- First gear of a mini servo, on the shaft of its coreless motor.
- Shaft: 1 mm, with one flat leaving 0.9 mm. The flat runs from a shoulder 0.8 mm above the motor's mounting face to the shaft's end at 2.6 mm.
- Driven wheel: 34 teeth, module 0.3, 20°, shifted inward by 0.6 module; axis 6.15 mm away; its teeth lie 1.6 to 2.5 mm above the mounting face.
- Room: a hood of 3.4 mm inside diameter, closed 2.8 mm above the face.
- Load: 5.8 mN m at stall, reversing; 17,200 rpm.
- The motor's small bearings must not take a pressing force.
- The maker's finest hob is module 0.3.
- 20,000 a year, greased for life.

A 6.15 mm centre distance at module 0.3 makes 41 teeth in all, so this gear has seven. Seven standard teeth would be undercut. Shifting them outward by 0.6 module avoids that and matches the wheel. The tips are topped to a 2.94 mm diameter, which clears the hood by about 0.2 mm.

The load is small: 5.8 mN m at 1.05 mm radius is 5.5 N. Brass C360 carries that at the tooth roots and is quick to turn and hob; wear of its flanks is to be tested.

A press fit would push through the motor's bearings, so the hole is broached to a D shape 0.02 mm larger than the shaft. The flat drives, and retaining compound holds. The wall under the tooth roots is still 0.345 mm. The pinion is 1.8 mm long, filling the flat from shoulder to end, and a chamfer at the lower end helps it onto the shaft.

The part in CadQuery (millimetres):

```python
"""Motor pinion; its origin lies in its lower end, 0.8 above the motor's mounting face."""

from math import acos, cos, pi, radians, sin, sqrt, tan
import cadquery as cq

LEAD_IN = 0.3
MESH_1 = (7, 34, 0.6, 0.04)
MODULE = 0.3
PRESSURE_ANGLE, PINION_TIP = 20, 1.4  # pinions are shifted out, and topped so many modules above the pitch circle; wheels are shifted in
BOND_GAP = 0.02
GEAR_LEAD_IN = 0.15  # how much wider than the shaft the chamfer's mouth is


def pinion(mesh):
    return mesh[0], mesh[2], PINION_TIP - mesh[2], mesh[3] / 2


def tip_d(teeth):
    count, shift, addendum, _ = teeth
    return MODULE * (count + 2 * shift + 2 * addendum)


def root_d(teeth):
    count, shift, *_ = teeth
    return MODULE * (count + 2 * shift - 2.5)


MOTOR_PINION_LENGTH = 1.8
MOTOR_SHAFT = 1
MOTOR_FLAT = 0.9


def taper_pin(z0, z1, d, draft):
    """A drafted boss or hole: d across at z0, narrowing toward z1."""
    height = z1 - z0
    return cq.Workplane(
        obj=cq.Solid.makeCone(d / 2, d / 2 - height * tan(radians(draft)), height, cq.Vector(0, 0, z0))
    )


def tooth_outline(teeth):
    """Involute spur teeth (number, shift, addendum, thinning), one of them centred on +x."""
    count, shift, _, thinning = teeth
    alpha, pitch_r = radians(PRESSURE_ANGLE), MODULE * count / 2
    base_r, tip_r, root_r = pitch_r * cos(alpha), tip_d(teeth) / 2, root_d(teeth) / 2
    thickness = MODULE * (pi / 2 + 2 * shift * tan(alpha)) - thinning

    def half_angle(r):
        roll = acos(min(base_r / r, 1))
        return thickness / (2 * pitch_r) + tan(alpha) - alpha - tan(roll) + roll

    def at(k, r, side):
        angle = 2 * pi * k / count + side * half_angle(r)
        return r * cos(angle), r * sin(angle)

    start_r = base_r if base_r > root_r + 0.1 * MODULE else root_r
    middle_r = (start_r + tip_r) / 2
    gap = 2 * pi / count / half_angle(root_r)
    outline = cq.Workplane("XY").moveTo(*at(0, root_r, -1))
    for k in range(count):
        if start_r > root_r:
            outline = outline.lineTo(*at(k, start_r, -1))
        outline = (
            outline.threePointArc(at(k, middle_r, -1), at(k, tip_r, -1))
            .threePointArc(at(k, tip_r, 0), at(k, tip_r, 1))
            .threePointArc(at(k, middle_r, 1), at(k, start_r, 1))
        )
        if start_r > root_r:
            outline = outline.lineTo(*at(k, root_r, 1))
        outline = outline.threePointArc(at(k, root_r, gap / 2), at(k, root_r, gap - 1))
    return outline.close()


def flatted(d, across):
    """The section of a shaft with one flat, which looks toward -x."""
    flat = d / 2 - across
    half_width = sqrt((d / 2) ** 2 - flat**2)
    return (
        cq.Workplane("XY")
        .moveTo(flat, -half_width)
        .threePointArc((d / 2, 0), (flat, half_width))
        .close()
    )


def motor_pinion_hole():
    return flatted(MOTOR_SHAFT + BOND_GAP, MOTOR_FLAT + BOND_GAP)


result = (
    tooth_outline(pinion(MESH_1))
    .extrude(MOTOR_PINION_LENGTH)
    .cut(motor_pinion_hole().extrude(MOTOR_PINION_LENGTH))
    .cut(taper_pin(0, LEAD_IN, MOTOR_SHAFT + GEAR_LEAD_IN, 45))
)
```
